Close the rover's right gear train, and let pupils see it turn. x runs forward from mid-wheelbase, y up from the floor, z out from the centre plane. At z 52 the part meets the ABS gear case and, above y 46 at the nose and y 65 at the tail, the ABS upper hull, along (-133.5, 34.5), (-120, 19), (107, 19), (128.5, 37), (133.5, 46 to 47.5), (93, 89.2), (-105, 89.2), (-133.5, 66.5), and radius 30 round the axles. Case posts, 5.2 across, bored for 2.6 screws, end at z 58: (115.3, 33.8), (93.5, 80.5), (±16, 80.5), (-106.5, 80.5), (-114.7, 27.2). Hold gear pins, 2.5 across: (0, 60.6) and (0, 39.5), ending at z 74.9, gears to 46.6 and 46; (±38.25, 59.6), ending at 54.4, gears to 51.4. Carry axles, 5.9 across, at (±64, 38); their gear hubs end at z 53.5 and push outward with 70 N. Tyres, 76 across, begin beyond z 58. Yearly: 50,000.

The gears must be seen and the part carries axles, so it is clear polycarbonate, injection-moulded in a polished mould, with 1.8 mm walls.

Each wheel arch has radius 43.4, which clears the tyre by 5.4 mm, and its floor at z 55.8 stays more than 2 mm behind it. A boss through the floor gives the axle a 6.1 mm bore from z 53.75 to 60. Its inner face stops the gear hub: 70 N on about 30 mm² is 2.3 MPa.

The cover and the ABS case shrink unlike. The two middle posts therefore locate it in round seats. The four far seats are slots, 0.8 mm longer than wide, that point to the middle. The short pins' seats are slots too, by 0.4 mm. Tubes with ribs reach in to the two long pins and leave each gear 0.25 mm of play at this end. Chamfered mouths help the cover find pins, axles and posts in one move.

The model, in FreeCAD:

```python
"""Right cover."""

import math

import FreeCAD as App
import Part
from FreeCAD import Vector

WALL, DRAFT = 1.8, 0.6
CORNER_R, ROOT_R = WALL / 2, 0.6  # radii of inside corners between walls, and at the roots of bosses and where room is short
SCREW_HOLE = 2.9
POST_D = 5.2
WELL_OUT = 8.4
SPIGOT = 1.5
LEAD_IN = 0.5
DECK_T = 2.8
DECK_TOP = 92
END, BELLY, ROOF = 133.5, 19, DECK_TOP - DECK_T
NOSE_SEAM = 46
NOSE, BROW, NAPE, TAIL_TOP = (-END, 47.5), (-93, ROOF), (105, ROOF), (END, 66.5)
TAIL_FOOT, HEEL, TOE, CHIN = (END, 34.5), (120, BELLY), (-107, BELLY), (-128.5, 37)
OUTLINE = [(-END, NOSE_SEAM), CHIN, TOE, HEEL, TAIL_FOOT, TAIL_TOP, NAPE, BROW, NOSE]
HULL_HALF = 52
COVER_OUT = 76.5
BAND_H = 0.8
COARSE = 0.8
Z_IDLER = 44
Z_LARGE = 64
Z_SMALL = 20
WHEEL_X, WHEEL_R = 64, 38
IDLER = (0, 39.5)
FIRST = (0, IDLER[1] + 21.1)
AXLES = [(-WHEEL_X, WHEEL_R), (WHEEL_X, WHEEL_R)]


def compound_centre(axle):
    """Where the compound gear meshes with both the idler and that axle's gear."""
    a, b, c = COARSE * (Z_IDLER + Z_LARGE) / 2, COARSE * (Z_SMALL + Z_LARGE) / 2, math.dist(IDLER, axle)
    turn = math.atan2(axle[1] - IDLER[1], WHEEL_X) + math.acos((a * a + c * c - b * b) / (2 * a * c))
    return math.copysign(a * math.cos(turn), axle[0]), IDLER[1] + a * math.sin(turn)


COMPOUNDS = [compound_centre(axle) for axle in AXLES]
PLANE_2 = 42
FACE = 4
END_PLAY = 0.25
FIRST_TOP, COMPOUND_TOP, WHEEL_HUB = 46.6, 51.4, (45.6, 53.5)
PIN_D = 2.5
PIN_FOOT = 34.4
LONG_PIN = 40.5
SHORT_PIN = 20
PIN_BORE = 2.65
PIN_BOSS = 5.2
JOURNAL_OUT = 5.9
AXLE_BOSS = 9.4
BULGE_R, ARCH_R, ARCH_FLOOR, COVER_INSET, COVER_BAND = 30, 43.4, 55.8, 0.5, 64
COVER_SCREWS = [(-115.3, 33.8), (-93.5, 80.5), (-16, 80.5), (16, 80.5), (106.5, 80.5), (114.7, 27.2)]
WELL_SEAMS = [225, 135, 90, 90, 45, 0]  # turns the seams of the wells into the walls and ribs
COVER_JOINT, CROSS_RIB_Z, RIB_T, COVER_BOSS_TOP = 58, 46.7, 1.3, 60
NEAR_POSTS, FAR_POSTS = COVER_SCREWS[2:4], COVER_SCREWS[:2] + COVER_SCREWS[4:]
COVER_DATUM = (0, NEAR_POSTS[0][1])  # the two near posts locate the cover; its far seats are slots that point here, as the mouldings shrink unlike
POST_FLOAT, PIN_FLOAT, SLOT_LEAD_IN = 0.8, 0.4, 0.2  # the slots are longer than wide by their float
COVER_WELL_D = 6  # leaves the screw's head room to follow its post


def shrink(points, amount):
    """The corners of a convex anticlockwise outline moved in by amount, without the edges that shrink away."""
    lines = []
    for a, b in zip(points, points[1:] + points[:1]):
        along = (Vector(*b) - Vector(*a)).normalize()
        lines.append((Vector(*a) + Vector(-along.y, along.x, 0) * amount, along))
    while True:
        corners = []
        for i in range(len(lines)):
            (p, u), (q, v) = lines[i - 1], lines[i]
            corners.append(p + u * ((q - p).cross(v).z / u.cross(v).z))
        kept = [line for line, a, b in zip(lines, corners, corners[1:] + corners[:1]) if (b - a).dot(line[1]) > 0]
        if len(kept) == len(lines):
            return [(c.x, c.y) for c in corners]
        lines = kept


def rectangle(x, y, length, width):
    a, b = length / 2, width / 2
    return [(x - a, y - b), (x + a, y - b), (x + a, y + b), (x - a, y + b)]


def radial_slots(places, width, extra, start, end):
    """Slots, longer than wide by extra, that point to the cover's datum."""
    h, r = extra / 2, width / 2
    slots = []
    for x, y in places:
        wire = Part.Wire([
            Part.LineSegment(Vector(-h, -r, 0), Vector(h, -r, 0)).toShape(),
            Part.Arc(Vector(h, -r, 0), Vector(h + r, 0, 0), Vector(h, r, 0)).toShape(),
            Part.LineSegment(Vector(h, r, 0), Vector(-h, r, 0)).toShape(),
            Part.Arc(Vector(-h, r, 0), Vector(-h - r, 0, 0), Vector(-h, -r, 0)).toShape(),
        ])
        slot = Part.Face(wire).extrude(Vector(0, 0, end - start))
        slot.rotate(Vector(0, 0, 0), Vector(0, 0, 1), math.degrees(math.atan2(y - COVER_DATUM[1], x - COVER_DATUM[0])))
        slot.translate(Vector(x, y, start))
        slots.append(slot)
    return slots


def pad(points, start, end, draft):
    """Extrudes a convex outline from height start to end, narrowing by the draft."""
    narrow = shrink(points, abs(end - start) * math.tan(math.radians(draft)))
    a = [Vector(x, y, start) for x, y in points]
    b = [Vector(x, y, end) for x, y in narrow]
    loops = [a, b] + [[a[i - 1], a[i], b[i], b[i - 1]] for i in range(len(a))]
    faces = [Part.Face(Part.makePolygon(loop + loop[:1])) for loop in loops]
    return Part.makeSolid(Part.makeShell(faces))


def boss(places, root, tip, d, seam=0):
    """Drafted round bosses or cored holes, d across at the tip, with their seams at an angle from +x."""
    wide = d / 2 + abs(tip - root) * math.tan(math.radians(DRAFT))
    low, high = (wide, d / 2) if tip > root else (d / 2, wide)
    cones = []
    for x, y in places:
        cone = Part.makeCone(low, high, abs(tip - root), Vector(x, y, min(root, tip)))
        if seam:
            cone.rotate(Vector(x, y, 0), Vector(0, 0, 1), seam)
        cones.append(cone)
    return cones


def rod(places, start, end, d):
    return [Part.makeCylinder(d / 2, abs(end - start), Vector(x, y, min(start, end))) for x, y in places]


def point_on(edge, t):
    """The point at the fraction t of an edge."""
    return edge.valueAt(edge.FirstParameter + t * (edge.LastParameter - edge.FirstParameter))


def edges_at(part, z):
    """The edges that lie flat at height z."""
    return [e for e in part.Edges if not e.Degenerated and all(abs(point_on(e, t).z - z) < 0.001 for t in (0, 0.5, 1))]


def edges_round(part, places, z, d):
    """The edges at height z that lie inside circles of d about the places."""
    return [e for e in edges_at(part, z) if any((point_on(e, 0.5) - Vector(*p, z)).Length < d / 2 for p in places)]


def lead_in(part, places, z, d, size=LEAD_IN):
    """Chamfers the mouths of bores, or the ends of posts, that are about d across at height z."""
    rims = [e for e in edges_at(part, z) if isinstance(e.Curve, Part.Circle) and abs(2 * e.Curve.Radius - d) < 0.7]
    return part.makeChamfer(size, [e for e in rims if any((e.Curve.Center - Vector(*p, z)).Length < 0.01 for p in places)])


def band(a, b, inset=0):
    """Side view of a raised band on the slope from a to b."""
    along = (Vector(*b) - Vector(*a)).normalize()
    out = Vector(along.y, -along.x, 0)
    a, b = Vector(*a) - out * inset, Vector(*b) - out * inset
    rise = out * (BAND_H * 0.75)
    corners = [a + along - out * 0.4, a + along * 2.6 + rise, b - along * 2.6 + rise, b - along - out * 0.4]
    return [(p.x, p.y) for p in corners]


def cover_body(inset):
    """The cover as a solid, or with an inset the room inside it."""
    floor = ARCH_FLOOR - inset
    hull = pad(shrink(OUTLINE, COVER_INSET + inset), HULL_HALF, COVER_OUT - inset, 1)
    arches = boss(AXLES, COVER_OUT, floor, 2 * (ARCH_R + inset), -90)
    arches = [arch.makeFillet(CORNER_R + inset, edges_at(arch, floor)) for arch in arches]  # keeps the wall even round the arch's floor
    bulges = boss(AXLES, HULL_HALF, floor, 2 * (BULGE_R - 0.2 - inset))
    return hull.cut(arches).fuse(bulges).removeSplitter()


def cover_room():
    """The room inside the cover, rounded wherever two walls meet."""
    room = cover_body(WALL)
    upright = [e for e in room.Edges if abs(point_on(e, 1).z - point_on(e, 0).z) > (COVER_OUT - ARCH_FLOOR) / 2]
    bulges = [e for e in edges_at(room, ARCH_FLOOR - WALL) if point_on(e, 0.5).y < BELLY]
    return room.makeFillet(CORNER_R, edges_at(room, COVER_OUT - WALL) + upright + bulges)


def make_left_cover():
    inside = COVER_OUT - WALL
    slopes = ((HEEL, TAIL_FOOT), (TAIL_TOP, NAPE))
    bands = [pad(band(*slope, COVER_INSET), HULL_HALF, COVER_BAND, 1) for slope in slopes]
    part = cover_body(0).fuse(bands).removeSplitter()
    part = part.cut(cover_room())
    # screw wells, tied to the wall
    for place, seam in zip(COVER_SCREWS, WELL_SEAMS):
        part = part.fuse(boss([place], inside + 0.5, COVER_JOINT - SPIGOT, WELL_OUT, seam))
    part = part.makeFillet(ROOT_R, edges_round(part, NEAR_POSTS, inside, WELL_OUT + 1))
    for x, y in NEAR_POSTS:
        part = part.fuse(pad(rectangle(x, y + 5.4, RIB_T, 3.4), inside + 0.5, COVER_JOINT, DRAFT))
    x, y = COVER_SCREWS[5]
    part = part.fuse(pad(rectangle(x, y - 5.2, RIB_T, 3), inside + 0.5, COVER_JOINT, DRAFT))
    # tubes for the long pins, and their ribs
    part = part.fuse(boss([FIRST], inside, FIRST_TOP + END_PLAY, PIN_BOSS, -90))
    part = part.fuse(boss([IDLER], inside, PLANE_2 + FACE + END_PLAY, PIN_BOSS, 90))
    part = part.fuse(pad(rectangle(0, (FIRST[1] + IDLER[1]) / 2, RIB_T + 0.2, FIRST[1] - IDLER[1]), inside, COVER_JOINT - 4, DRAFT))
    part = part.fuse(pad(rectangle(0, CROSS_RIB_Z, 20, RIB_T + 0.3), inside, COVER_JOINT - 2, DRAFT))
    part = part.fuse(boss([(0, CROSS_RIB_Z)], inside, COVER_JOINT - 4.5, 3.4))
    part = part.makeFillet(ROOT_R, edges_round(part, [FIRST, IDLER], inside, 28))
    part = part.fuse(pad(rectangle(0, CROSS_RIB_Z, 2 * (WHEEL_X - ARCH_R), RIB_T + 0.1), inside, COVER_BAND, DRAFT))
    # bosses in the wheel arches
    part = part.fuse(boss(COMPOUNDS, ARCH_FLOOR - WALL, COMPOUND_TOP + END_PLAY, PIN_BOSS + PIN_FLOAT))
    part = part.fuse(boss(AXLES, ARCH_FLOOR, COVER_BOSS_TOP, AXLE_BOSS))
    part = part.fuse(rod(AXLES, WHEEL_HUB[1] + END_PLAY, ARCH_FLOOR - WALL, AXLE_BOSS))
    part = part.cut(boss([FIRST, IDLER], PLANE_2, PIN_FOOT + LONG_PIN + END_PLAY, PIN_BORE))
    part = part.cut(rod([FIRST, IDLER], PLANE_2, COVER_OUT, PIN_D - 0.7))
    part = part.cut(radial_slots(COMPOUNDS, PIN_BORE, PIN_FLOAT, PLANE_2, PIN_FOOT + SHORT_PIN + END_PLAY))  # the teeth press each pin across its slot
    part = part.cut(rod(AXLES, HULL_HALF, COVER_BOSS_TOP, JOURNAL_OUT + 0.2))
    part = part.cut(boss(COVER_SCREWS, COVER_OUT, COVER_JOINT + WALL, COVER_WELL_D))
    for d, start, end in ((SCREW_HOLE, COVER_JOINT, COVER_JOINT + WALL), (POST_D + 0.3, COVER_JOINT - SPIGOT, COVER_JOINT)):
        part = part.cut(rod(NEAR_POSTS, start, end, d))
        part = part.cut(radial_slots(FAR_POSTS, d, POST_FLOAT, start, end))
    # lead-ins for the pins, axles and posts, which the cover finds in one move
    part = lead_in(part, [FIRST], FIRST_TOP + END_PLAY, PIN_BORE + 0.6)
    part = lead_in(part, [IDLER], PLANE_2 + FACE + END_PLAY, PIN_BORE + 0.6)
    part = part.makeChamfer(LEAD_IN, edges_round(part, COMPOUNDS, COMPOUND_TOP + END_PLAY, PIN_BOSS))
    part = lead_in(part, AXLES, WHEEL_HUB[1] + END_PLAY, JOURNAL_OUT + 0.2)
    part = lead_in(part, NEAR_POSTS, COVER_JOINT - SPIGOT, POST_D + 0.3)
    return part.makeChamfer(SLOT_LEAD_IN, edges_round(part, FAR_POSTS, COVER_JOINT - SPIGOT, POST_D + POST_FLOAT + 0.4))


result = make_left_cover().mirror(Vector(0, 0, 0), Vector(1, 0, 0))
Part.show(result)
```
